Please design the upper deck of a small racing quadcopter. Positions are from its centre, x rearward.

It lies on four 3.8 mm standoffs at (±27, ±10), with M2 screws from above. A video transmitter that draws 4 W hangs below on M2 screws in a 25.5 mm square. Its antenna plug, 2.6 mm wide, is pressed on from above at (-11.5, 0), and the lead runs rearward.

The antenna's mount stands on the deck. It has a 7.7 x 7.3 mm key centred at x = 18 and an M2 screw from below at x = 27; another part lies only 1 mm beneath that screw. The mount passes on a 10 N side knock from 13 mm above the deck.

At the front, a nosepiece grips the deck in a 2.3 mm fork back to x = -24.1. A 14 mm wide camera tilts between the front corners, reaching back to x = -25.6, with its lead behind.

Keep a spare 20 mm square M2 pattern free.

The fork sets the thickness: 2 mm slides into 2.3 mm. I use 7075-T6 sheet, which is stiff enough at that thickness to hold the antenna's key and screw, and mill the deck flat with its holes and slots.

The deck is 59.8 mm long and 25.8 mm wide, with rounded corners round the standoff screws and four small lugs round the transmitter's. A notch 14.6 mm wide runs back to x = -21.5, which leaves about 4 mm behind the camera for its lead.

The middle slot is 5 mm wide, so the antenna plug goes through and can be pressed on. Four 1.6 mm slots beside it let out the transmitter's heat. The window for the mount's key is 8 x 7.6 mm, with 0.15 mm of play a side. The screw behind it is countersunk from below to stay clear of the part beneath. The spare pattern has 2.5 mm holes.

CAD program (build123d, mm):

```python
"""Top plate."""

from build123d import *

M2_CLEAR = 2.2
SUNK_D = 4.5
TOP_T = 2
POST_X, POST_Y, LUG_R = 27, 10, 2.9
BODY_X, BODY_Y = POST_X + LUG_R, POST_Y + LUG_R
STACK_SQUARE, VTX_SQUARE = 20, 25.5  # the 20 x 20 and 25.5 x 25.5 board patterns
SPARE_HOLE, VTX_LUG_R = 2.5, 2.4
CAMERA_BAY_X, CAMERA_BAY_Y = -21.5, 7.3
VENT_END = 6.7
VENTS = [(-15.6, 0, 5), (-15.6, 6, 1.6), (-15.6, -6, 1.6), (-6.3, 9.8, 1.6), (-6.3, -9.8, 1.6)]  # front end, y, width
WINDOW_X, WINDOW_L, WINDOW_W, WINDOW_R = 18, 8, 7.6, 1  # takes the key of the antenna mount
MOUNT_SCREW_X = 27


def square(x, y):
    return [(-x, -y), (-x, y), (x, y), (x, -y)]


def mirrored(half):
    """The corners of one half, followed by their images across the first axis."""
    return [*half, *((a, -b, *r) for a, b, *r in reversed(half))]


def from_below(places):
    return [Plane((x, y, 0), z_dir=(0, 0, -1)) for x, y in places]


def outline(corners, plane=Plane.XY):
    """A sketch through corners (x, y) or (x, y, radius)."""
    with BuildSketch() as sketch:
        with BuildLine():
            Polyline([c[:2] for c in corners], close=True)
        make_face()
        for x, y, *radius in corners:
            if radius:
                fillet(sketch.vertices().sort_by_distance((x, y, 0))[0], radius[0])
    face = sketch.face()
    return plane * (face if face.normal_at().Z > 0 else -face)


POSTS = square(POST_X, POST_Y)
STACK = square(STACK_SQUARE / 2, STACK_SQUARE / 2)
VTX_HOLES = square(VTX_SQUARE / 2, VTX_SQUARE / 2)

half = [(CAMERA_BAY_X, CAMERA_BAY_Y, 2), (-BODY_X, CAMERA_BAY_Y, 2.5), (-BODY_X, BODY_Y, LUG_R), (BODY_X, BODY_Y, LUG_R)]
with BuildPart() as plate:
    with BuildSketch() as plan:
        add(outline(mirrored(half)))
        with Locations(*VTX_HOLES):
            Circle(VTX_LUG_R)
        fillet([v for v in plan.vertices() if abs(abs(v.Y) - BODY_Y) < 0.01 and abs(v.X) < POST_X - 1], 2)
        for start, y, width in VENTS:
            with Locations(((start + VENT_END) / 2, y)):
                SlotOverall(VENT_END - start, width, mode=Mode.SUBTRACT)
        with Locations((WINDOW_X, 0)):
            RectangleRounded(WINDOW_L, WINDOW_W, WINDOW_R, mode=Mode.SUBTRACT)
    extrude(amount=TOP_T)
    with Locations(*POSTS, *VTX_HOLES):
        Hole(M2_CLEAR / 2)
    with Locations(*STACK):
        Hole(SPARE_HOLE / 2)
    with Locations(*from_below([(MOUNT_SCREW_X, 0)])):
        CounterSinkHole(M2_CLEAR / 2, SUNK_D / 2, counter_sink_angle=90)

result = plate.part
```
